This half-shell closes a small gearbox on its wheel side. Sizes in mm, from the output axis in the joint plane; x to the motor, z to the wheel.

- Output shaft: 5.4 across, passing through; its 7.2 collar ends at z = 8.05. Stalled, it presses sideways with 26 N.
- Gear pin: 2 across, at x = 11.6, end at z = 10 with a 0.2 chamfer; 22 N.
- Gears: up to 19 across on the output axis, 16.8 on the pin.
- Motor: 20.1 x 15.1, flats facing z, front at x = 26, nose 6.15 x 1.7.
- Elastic strap: 6 wide window, pulling toward +x at x = 32.3 with about 10 N.
- Other half: 1.8 pegs, 2 long, at (-8.6, ±8.6).
- Screws, heads on this side: 2 mm with 3.5 heads at (23.3, ±5.5); M3 with 5 mm heads at (20.7, ±8.75), 150 N each.
- Wheel hub from z = 13; decks at y = ±12.
- Greased; 40,000 a year.

The two bearing loads shape this half. A 1.2 mm wall alone is a thin seat for either, so I thicken it locally. A 0.6 mm raised ring makes the shaft's 5.55 mm bore 1.8 mm long, and 26 N then presses with about 3 MPa. A nub over the pin, which ends clear of the hub at z = 11.2, gives it 1.3 mm of straight seat, for about 8.5 MPa.

It is moulded in ABS and parted at the joint plane, with 1° of draft. Pegs and pin slide in with clearance, because greased ABS cracks under a press fit.

The M3 heads bear straight on the plastic. Each reaches past the case's rounded edge and slightly over a small screw's seat, which leaves about 10.2 mm² under it: 150 N on that is 15 MPa, about a third of ABS's yield strength, which it can carry for good. The small screws' heads sink into 3.7 mm seats. The motor's half collar has two ribs that touch the can's flat, and a hook for the strap with a window beneath it for the mould's core.

CAD program (build123d, mm):

```python
"""Outer case. The half on the wheel side, which takes the screw heads."""

from math import cos, radians, sin, tan
from build123d import *

m3_hole = 3.2
tapper_hole = 2.2
tapper_head_h = 1.3
lead_in, small_lead_in = 0.3, 0.2
draft, bore_draft = 1, 0.6  # degrees, on moulded walls and in bores
skin = 0.05  # how near the height of the collar's flat an edge must lie to be picked for rounding
case_w, case_t, case_front = 22.4, 18.8, -11.2
case_rear, case_r, case_edge_r = 26, 4, 0.5
case_wall, room_r = 1.2, 0.6
case_room = case_t / 2 - case_wall
collar_d, collar_t, collar_end = 22.2, 17.4, 38.6
collar_edge_r, collar_blend_r = 2, 0.5
motor_play, nose_play = 0.2, 0.05  # round the 130-size can and its nose
crush_rib_w, crush_rib_pitch = 0.6, 9.6  # ribs in the collar grip the flats of the can
mount_x, mount_pitch, mount_boss_d = 20.7, 17.5, 5.4  # the TT gearmotor's mounting holes
case_screw_x, case_screw_pitch, case_screw_seat_d = 23.3, 11, 3.7  # set clear of the mounting holes, to leave a wall that fills
case_screw_boss_d = 4.6
hook_nose, hook_post, hook_top_end = 30.4, 32.3, 33.6
hook_heel, hook_w, hook_under = 36, 5, 9.7
hook_top, hook_back_r, hook_hollow_r = 10.8, 1.2, 3.5
hook_window_w = 5.6  # under the hook, for the mould's core
peg_d, peg_h, peg_boss_d = 1.8, 2, 4.1
peg_play, seat_play = 0.1, 0.04  # pegs and gear pin slide in, since greased ABS cracks under a press fit
peg_places = [(-8.6, side * 8.6) for side in (-1, 1)]
coring_d, coring_x, coring_pitch = 1.5, 24.2, 18.4
nub_d, nub_h = 4.2, 1.8  # locating boss over the gear pin
bush_d, bush_h = 7.6, 0.6
pin_d = 2
pin_l = 18
gear_pin_z = -8
shaft_d = 5.4
shaft_play = 0.15
gear_centres = 11.6
can_d = 20.1
can_t = 15.1
nose_d = 6.15
nose_l = 1.7
UP = (Align.CENTER, Align.CENTER, Align.MIN)


def flatted(d, across):
    """A circle with two flats that face x."""
    with BuildSketch() as outline:
        Circle(d / 2)
        Rectangle(across, 2 * d, mode=Mode.INTERSECT)
    return outline.sketch


def turned(*corners):
    """Half a section through the z axis, from corners (r, z)."""
    with BuildSketch(Plane.XZ) as section:
        with BuildLine():
            Polyline(*corners, close=True)
        make_face()
    return section.sketch


def bore_section(d, z0, z1, chamfer_low=0.0, chamfer_high=0.0, taper=0.0):
    """Half the section of a hole of diameter d halfway up, with a lead-in at either mouth; a positive taper narrows it upward."""
    r0, r1 = (d / 2 + way * (z1 - z0) / 2 * tan(radians(taper)) for way in (1, -1))
    low = [(r0 + chamfer_low, z0), (r0, z0 + chamfer_low)] if chamfer_low else [(r0, z0)]
    high = [(r1, z1 - chamfer_high), (r1 + chamfer_high, z1)] if chamfer_high else [(r1, z1)]
    return turned((0, z0), *low, *high, (0, z1))


def bore(*sizes, **more):
    """The same hole as a solid, to be cut at several places."""
    with BuildPart() as pin:
        revolve(bore_section(*sizes, **more), Axis.Z)
    return pin.part


mount_places = [(mount_x, side * mount_pitch / 2) for side in (-1, 1)]
case_screw_places = [(case_screw_x, side * case_screw_pitch / 2) for side in (-1, 1)]


def case_outline(inset=0.0):
    """The gear room's outside at the parting face, or a line inside it."""
    with BuildSketch() as outline:
        with Locations(((case_front + case_rear) / 2, 0)):
            Rectangle(case_rear - case_front - 2 * inset, case_w - 2 * inset)
        fillet(outline.vertices().group_by(Axis.X)[0], case_r - inset)
    return outline.sketch


def gear_room():
    """The room inside the walls, less the bosses of pegs and screws."""
    with BuildSketch() as plan:
        add(case_outline(case_wall))
        for places, d in ((peg_places, peg_boss_d), (mount_places, mount_boss_d), (case_screw_places, case_screw_boss_d)):
            with Locations(*places):
                Circle(d / 2, mode=Mode.SUBTRACT)
    outline = plan.faces().sort_by(SortBy.AREA)[-1]
    with BuildPart() as room:
        extrude(outline.fillet_2d(room_r, outline.vertices()), amount=case_room, dir=(0, 0, 1), taper=draft)
        fillet(room.edges().group_by(Axis.Z)[-1], room_r / 2)
    return room.part


def motor_socket():
    """The room for the motor's can, behind the bulkhead."""
    with BuildPart() as room:
        extrude(Plane.YZ.offset(case_rear - 1) * Rot(0, 0, 90) * flatted(can_d + motor_play, can_t + motor_play), amount=collar_end, dir=(1, 0, 0))
        split(bisect_by=Plane((case_rear, 0, can_t / 2), z_dir=(cos(radians(draft)), 0, -sin(radians(draft)))))
    return room.part


def case_half():
    """What both halves share, standing on the parting face: gear room, motor collar, strap hook and mounting holes."""
    with BuildPart() as collar:
        extrude(Plane.YZ.offset(case_rear - case_wall / 2) * Rot(0, 0, 90) * flatted(collar_d, collar_t), amount=collar_end, dir=(1, 0, 0))
        fillet(collar.edges().filter_by(Axis.X).group_by(Axis.Z)[-1], collar_edge_r)
        with BuildSketch():
            Rectangle(2 * collar_end, 2 * case_w)
        extrude(amount=case_t, taper=draft, mode=Mode.INTERSECT)
    with BuildPart() as half:
        extrude(case_outline(), amount=case_t / 2, taper=draft)
        fillet(half.edges().group_by(Axis.Z)[-1], case_edge_r)
        add(collar.part)
        on_flat = half.edges().filter_by(Axis.Y).filter_by(lambda e: abs(e.center().Z - collar_t / 2) < skin)
        fillet(on_flat.sort_by(Axis.X)[0], collar_blend_r)
        add(gear_room(), mode=Mode.SUBTRACT)
        add(motor_socket(), mode=Mode.SUBTRACT)
        with BuildSketch(Plane.XY.offset(can_t / 2)):
            with Locations(((case_rear + collar_end - case_wall) / 2, 0)):
                with GridLocations(0, crush_rib_pitch, 1, 2):
                    Rectangle(collar_end - case_rear, crush_rib_w)
        extrude(amount=motor_play)
        with Locations((case_rear, 0, 0)):
            Cylinder((nose_d + nose_play) / 2, 2 * (nose_l + lead_in), rotation=(0, 90, 0), mode=Mode.SUBTRACT)
        # the core reaches the hook's underside through this window
        with Locations(((hook_nose - lead_in + hook_post) / 2, 0, can_t / 2)):
            Box(hook_post - hook_nose + lead_in, hook_window_w, case_wall, align=UP, mode=Mode.SUBTRACT)
        with BuildSketch(Plane.XZ) as hook:
            with BuildLine():
                Polyline((hook_top_end, hook_top), (hook_nose, hook_top), (hook_nose, hook_under), (hook_post, hook_under),
                         (hook_post, collar_t / 2), (hook_heel, collar_t / 2))
                RadiusArc((hook_heel, collar_t / 2), (hook_top_end, hook_top), hook_hollow_r)
            make_face()
            fillet(hook.vertices().group_by(Axis.Y)[-1].sort_by(Axis.X)[-1], hook_back_r)
            fillet(hook.vertices().group_by(Axis.Y)[-1].sort_by(Axis.X)[0], 2 * lead_in)
        extrude(amount=hook_w / 2, both=True)
        with Locations((0, 0, case_t / 2)):
            Cylinder(bush_d / 2, bush_h, align=UP)
        with Locations(*mount_places):
            add(bore(m3_hole, 0, case_t / 2, taper=bore_draft), mode=Mode.SUBTRACT)
        with Locations((coring_x, 0)):
            with GridLocations(0, coring_pitch, 1, 2):
                add(bore(coring_d, 0, case_room - lead_in, taper=bore_draft), mode=Mode.SUBTRACT)
    return half.part


with BuildPart() as case:
    add(case_half())
    with Locations((gear_centres, 0, case_t / 2)):
        Cylinder(nub_d / 2, nub_h, align=UP)
    fillet(case.edges().group_by(Axis.Z)[-1], case_edge_r)
    revolve(bore_section(shaft_d + shaft_play, case_room, case_t, lead_in), Axis.Z, mode=Mode.SUBTRACT)
    with Locations((gear_centres, 0)):
        add(bore(pin_d + seat_play, case_room, gear_pin_z + pin_l + lead_in, lead_in), mode=Mode.SUBTRACT)
    with Locations(*peg_places):
        add(bore(peg_d + peg_play, 0, peg_h + lead_in, small_lead_in), mode=Mode.SUBTRACT)
        add(bore(coring_d, peg_h, case_room - lead_in, taper=bore_draft), mode=Mode.SUBTRACT)
    with Locations(*case_screw_places):
        add(bore(tapper_hole + 0.1, 0, case_t / 2, taper=bore_draft), mode=Mode.SUBTRACT)
        add(bore(case_screw_seat_d, case_t / 2 - tapper_head_h, case_t / 2), mode=Mode.SUBTRACT)

result = case.part
```
